The turn axis of a robot is driven through a toothed belt, and this is the pulley on its reducer's input. The reducer's mounting face and axis are the datum. A 38 mm hollow shaft reaches 32 mm below that face, with a flat 18.5 mm from the axis. The belt, HTD 5M and 10 mm wide, runs centred 18.5 mm below the face, from a 20-tooth motor pulley that turns at up to 3,000 rpm and whose flange guides the belt's upper edge. The reduction must be 2:1, and the peak torque here is 2 N m. There is room 82 mm across, from 12 to 45 mm below the face. Production is 300 a year.

A 2:1 reduction from 20 teeth needs 40, which makes the pulley 62.5 mm across the teeth. I turn it from 6061-T6 and mill the grooves. The peak belt pull is only 2 N m / 31.8 mm = 63 N.

The toothed part is 11 mm wide for the 10 mm belt. It carries one flange, 1.2 mm thick, at its lower edge. The motor pulley guards the upper edge, so the belt cannot leave either way.

Below the flange a hub, 50 mm across and 7 mm high, leaves a 6 mm wall round the 38 mm bore for an M4 set screw. The screw is tightened onto the shaft's flat: 2 N m at 18.5 mm is about 108 N, which at a friction of 0.15 asks some 0.7 kN of clamping. The whole pulley is 19.2 mm long, starts 1 mm under the ceiling and ends level with the shaft to within 0.2 mm.

CAD program (build123d, mm):

```python
"""Turn pulley, drawn upside down: z = 0 is its upper end, 13 mm below the reducer's face, and +z points down."""

from math import acos, cos, degrees, dist, pi, radians, sin, tan
from build123d import *

LEAD = 0.5
BELT_PITCH = 5
PITCH_LINE = 0.57
GROOVE_R, GROOVE_DEPTH, TIP_R = 1.53, 2.16, 0.48  # the 5M groove in its close-fitting form
NARROW = 11
FLANGE_T = 1.2
FLANGE_RIM = 2
TURN_TEETH = 40
TURN_UNIT = dict(d=110, flange=22, pilot=80, circle=102, screw=4, out=86, top=43, out_circle=77, out_holes=8, shaft=38, bore=29, tail=32)


def polar(r, angle, centre=(0, 0)):
    return centre[0] + r * cos(radians(angle)), centre[1] + r * sin(radians(angle))


def radial(r, angle, z, inward=False):
    return Rot(Z=angle) * Pos(r, 0, z) * Rot(Y=-90 if inward else 90)


def pulley_r(teeth):
    return teeth * BELT_PITCH / (2 * pi) - PITCH_LINE


def tooth_form(teeth):
    """How far out a groove's centre lies, and the angle from it to the centre of the tooth's rounded tip."""
    centre, tip = pulley_r(teeth) - GROOVE_DEPTH + GROOVE_R, pulley_r(teeth) - TIP_R
    return centre, degrees(acos((centre ** 2 + tip ** 2 - (GROOVE_R + TIP_R) ** 2) / (2 * centre * tip)))


def disc(r, centre=(0, 0)):
    with BuildSketch() as s:
        with Locations(centre):
            Circle(r)
    return s.sketch


def polygon(*points):
    with BuildSketch() as s:
        Polygon(*points, align=None)
    return s.sketch


def raise_(sketch, z0, z1, mode=Mode.ADD):
    extrude(Pos(Z=z0) * sketch, z1 - z0, dir=(0, 0, 1), mode=mode)


def pocket(sketch, z0, z1):
    raise_(sketch, z0, z1, Mode.SUBTRACT)


def turned(*profile, mode=Mode.ADD):
    """Revolves the outline (r, z) about Z; a third number chamfers that corner."""
    points = []
    for k, p in enumerate(profile):
        if len(p) == 2:
            points.append(p)
            continue
        for q in (profile[k - 1], profile[(k + 1) % len(profile)]):
            f = p[2] / dist(p[:2], q[:2])
            points.append((p[0] + f * (q[0] - p[0]), p[1] + f * (q[1] - p[1])))
    revolve(Plane.XZ * polygon(*points), Axis.Z, mode=mode)


def holes(places, *steps, point=180):
    """Holes whose wall runs through the steps (diameter, depth), and ends in a point of that angle."""
    d, depth = steps[-1]
    with BuildPart() as tool:
        turned((0, 0), *((d / 2, -z) for d, z in steps), (0, -depth - d / 2 * tan(radians(90 - point / 2))))
    with Locations(*places):
        add(tool.part, mode=Mode.SUBTRACT)


def drilled(places, d, depth):
    holes(places, (d, 0), (d, depth))


def tapped_through(places, m, depth):
    drilled(places, m, depth)


def grooves(teeth, z0, z1):
    """Round grooves between teeth with rounded tips."""
    r, (centre, half), share = pulley_r(teeth), tooth_form(teeth), GROOVE_R / (GROOVE_R + TIP_R)
    x, y = polar(r - TIP_R, half)
    flank, pitch = (centre + share * (x - centre), share * y), 360 / teeth
    with BuildLine(mode=Mode.PRIVATE) as tooth:
        RadiusArc(polar(r, -half), (flank[0], -flank[1]), -TIP_R)
        ThreePointArc((flank[0], -flank[1]), (r - GROOVE_DEPTH, 0), flank)
        RadiusArc(flank, polar(r, half), -TIP_R)
        RadiusArc(polar(r, half), polar(r, pitch - half), -r)
    outline = Face(Wire([e.rotate(Axis.Z, k * pitch) for k in range(teeth) for e in tooth.edges()]))
    pocket(disc(r + 1) - outline, z0, z1)


def drive_pulley(teeth, width, bore, hub_d, hub_h, screw):
    """Teeth from z = 0, then flange and hub; a set screw at +x bears on the shaft's flat."""
    r, flange = pulley_r(teeth), width + FLANGE_T
    turned((bore / 2, 0, LEAD), (r, 0), (r, width), (r + FLANGE_RIM, width), (r + FLANGE_RIM, flange), (hub_d / 2, flange), (hub_d / 2, flange + hub_h, 0.3), (bore / 2, flange + hub_h, LEAD))
    grooves(teeth, 0, width)
    tapped_through([radial(hub_d / 2, 0, flange + hub_h / 2)], screw, hub_d / 2)


TURN_PULLEY = (TURN_TEETH, NARROW, TURN_UNIT["shaft"], 50, 7, 4)

with BuildPart() as p:
    drive_pulley(*TURN_PULLEY)

result = p.part
```
